We need 600 a year of the end wall for a sealed, outdoor oil transformer tank. There is no radiator or expansion vessel, so the wall does both jobs. It sheds about 1,020 W and takes up about 8 litres as the oil swells and shrinks. Gauge pressure half-way up swings between -19 and +19 kPa.

Take heights from the tray's top edge. The tray laps the outside of your lower edge, and the rim laps the upper edge from 761 mm up. The tank is 656 mm wide over its long walls, and an angle strip covers the outer 20 mm at each side. Between these you may stand out up to 240 mm. An 8 mm rod above and a 50 x 6 mm bar below will tie the outer edge. Air is -25 to +40 °C; the top oil may rise 60 K.

One sheet has to cool, flex and hold oil, so I fold 1 mm S235 strip into hollow fins and seam-weld their pinched ends. Twelve fins, 750 mm high and 162 deep, give 12 x 2 x 0.75 x 0.162 = 2.9 m2 of flats. With the wall between them, that sheds about 305 W/m2.

Sheet of 1.5 mm would flex 1.5³ = 3.4 times less, and the swelling oil would drive the pressure up. Over the year each flat moves 8 litres / 2.9 m2 = 2.8 mm on average, half of it inward. Its middle moves about 1.9 times the average, so two facing flats take 2 x 1.4 x 1.9 = 5.3 mm of the 6 mm oil gap in the hardest frost. It stays open by only 0.7 mm, which the first tank must prove at -19 kPa.

The price is stress: 0.019 x 162² / (2 x 1²) = 249 MPa at the flats' edges, against a nominal yield of 235. There is no margin, so the first tank needs a pressure-cycling test.

The fins start 7 mm above the tray and end 4 mm below the rim, which leaves room for the welds. The wall is 641 mm long, so each corner strip laps it by 12.5 mm.

CAD program (CadQuery, mm):

```python
"""Short fin wall. z = 0 is its lower edge, 18 mm below the tray's top edge; the fins point to +y."""

import cadquery as cq

WALL_T = 1
WALL_H = 800
FIN_GAP, FIN_PITCH, FIN_RIM = 6, 53, 25  # the fins end a weld's width short of tray and rim
FIN_W = FIN_GAP + 2 * WALL_T
FIN_H = WALL_H - 2 * FIN_RIM
FIN_TIP_R, FIN_END_W, FIN_END_L, FIN_TAPER_L = 3, 5.5, 18, 14  # the ends are pinched to this width and closed square
SHORT_FINS, SHORT_DEPTH, SHORT_END = 12, 162, 25  # the far short wall is alike


def wall_length(count, end):
    return (count - 1) * FIN_PITCH + FIN_W + 2 * end


def fin(depth, skin):
    """One fold with its rounded tip and pinched ends, less that much skin."""
    body, pinched, crease = FIN_W / 2 - skin, FIN_END_W / 2 - skin, FIN_H / 2 - FIN_END_L
    tip, tip_r = depth + WALL_T - skin, FIN_TIP_R - skin
    upper = [(body, crease - FIN_TAPER_L), (pinched, crease), (pinched, FIN_H / 2 - skin)]
    side = [(x, -z) for x, z in upper[::-1]] + upper
    pinch = (
        cq.Workplane("XZ")
        .polyline(side + [(-x, -z) for x, z in side])
        .close()
        .extrude(2 * tip, both=True)
    )
    return (
        cq.Workplane("XY")
        .box(2 * body, tip, FIN_H, centered=(True, False, True))
        .edges("|Z and >Y")
        .fillet(tip_r)
        .intersect(pinch)
    )


count = SHORT_FINS
depth = SHORT_DEPTH
end = SHORT_END

fold, oil = fin(depth, 0), fin(depth, WALL_T)
places = cq.Workplane("XY").pushPoints(
    [(end + FIN_W / 2 + i * FIN_PITCH, 0, WALL_H / 2) for i in range(count)]
)

result = (
    cq.Workplane("XY")
    .box(wall_length(count, end), WALL_T, WALL_H, centered=False)
    .union(places.eachpoint(lambda loc: fold.val().moved(loc)))
    .cut(places.eachpoint(lambda loc: oil.val().moved(loc)))
)
```
